An ultrasonic ranger looks ahead from a rover's nose under a removable hood. Needed: the base that holds ranger and hood, ten a year. Datum: centre of the base's underside, −x forward, z up, in mm.

- It lies on a flat round cover 84 in diameter and is held by four M3 × 18 screws at (±21, ±31), heads 5.6 across. The cover and posts below need 15 of each screw.
- Hood: 44 (x) × 52 (y) outside, corner radius 8, bottom at z = 3. Two 2.9 tapping screws enter it from below at (12, ±17); their heads, under the base, sit in two holes in the cover, 7 in diameter.
- Ranger board: upright, 45 wide, 20 high, 1.6 thick, front face at x = −10, centre at z = 21.
- Its two transducers, 16 in diameter and 26 apart, point forward and must not be masked.
- The board lifts out without tools once the hood is off.
- Light parts only; damp air.

I treat the base as a shallow tray, printed on its floor in PETG without supports. The M3 × 18 screws leave 3 mm for the floor, which is also the hood's seat height.

The tray's inside is 44.5 by 52.5 mm, 0.25 mm of play each side of the hood. Walls are 3 mm thick and rise to z = 12. The transducers' lower edges are at z = 13, so nothing masks them.

Two forks stand at y = ±15. Each has a 1.9 mm slot from z = 11 to 12.8 that takes the board's lower edge. The board simply lifts out.

The four screws lie outside the walls. Two diagonal strips, 9 mm wide and as thick as the floor, reach out to them. The tray's corners have an 11 mm radius, which leaves about 0.6 mm between each screw head and the wall. The hood's screws pass 3.4 mm holes in the floor.

The part in build123d (millimetres):

```python
"""Ranger cradle."""

from build123d import *

M3_CLEAR = 3.4
RELAY_HOLES = (42, 62)
CRADLE_T, CRADLE_H, CRADLE_WALL = 3, 12, 3
HOOD = (44, 52, 32)
HOOD_R = 8
HOOD_SCREWS = [(12, -17), (12, 17)]
RANGER = (45, 20, 1.6)
RANGER_X = -10
RANGER_Z = 21
UP = (Align.CENTER, Align.CENTER, Align.MIN)
CUT = Mode.SUBTRACT


def grid(size):
    """The four corners of a hole pattern."""
    return [(a * size[0] / 2, b * size[1] / 2) for a in (-1, 1) for b in (-1, 1)]


inner = (HOOD[0] + 0.5, HOOD[1] + 0.5)
with BuildPart() as cradle:
    with BuildSketch():
        RectangleRounded(inner[0] + 2 * CRADLE_WALL, inner[1] + 2 * CRADLE_WALL, HOOD_R + CRADLE_WALL)
    extrude(amount=CRADLE_H)
    with BuildSketch():
        for x, y in grid(RELAY_HOLES)[:2]:
            SlotCenterPoint((0, 0), (x, y), 9)
    extrude(amount=CRADLE_T)
    with BuildSketch(Plane.XY.offset(CRADLE_T)):
        RectangleRounded(*inner, HOOD_R + 0.2)
    extrude(amount=CRADLE_H, mode=CUT)
    with Locations(*[(RANGER_X + RANGER[2] / 2, s * 15, CRADLE_T) for s in (-1, 1)]):  # two forks take the ranger's board
        Box(7, 8, RANGER_Z - RANGER[1] / 2 - CRADLE_T + 1.8, align=UP)
    with Locations((RANGER_X + RANGER[2] / 2, 0, RANGER_Z)):
        Box(RANGER[2] + 0.3, RANGER[0], RANGER[1], mode=CUT)
    with Locations(*grid(RELAY_HOLES), *HOOD_SCREWS):
        Cylinder(M3_CLEAR / 2, CRADLE_T, align=UP, mode=CUT)

result = cradle.part
```
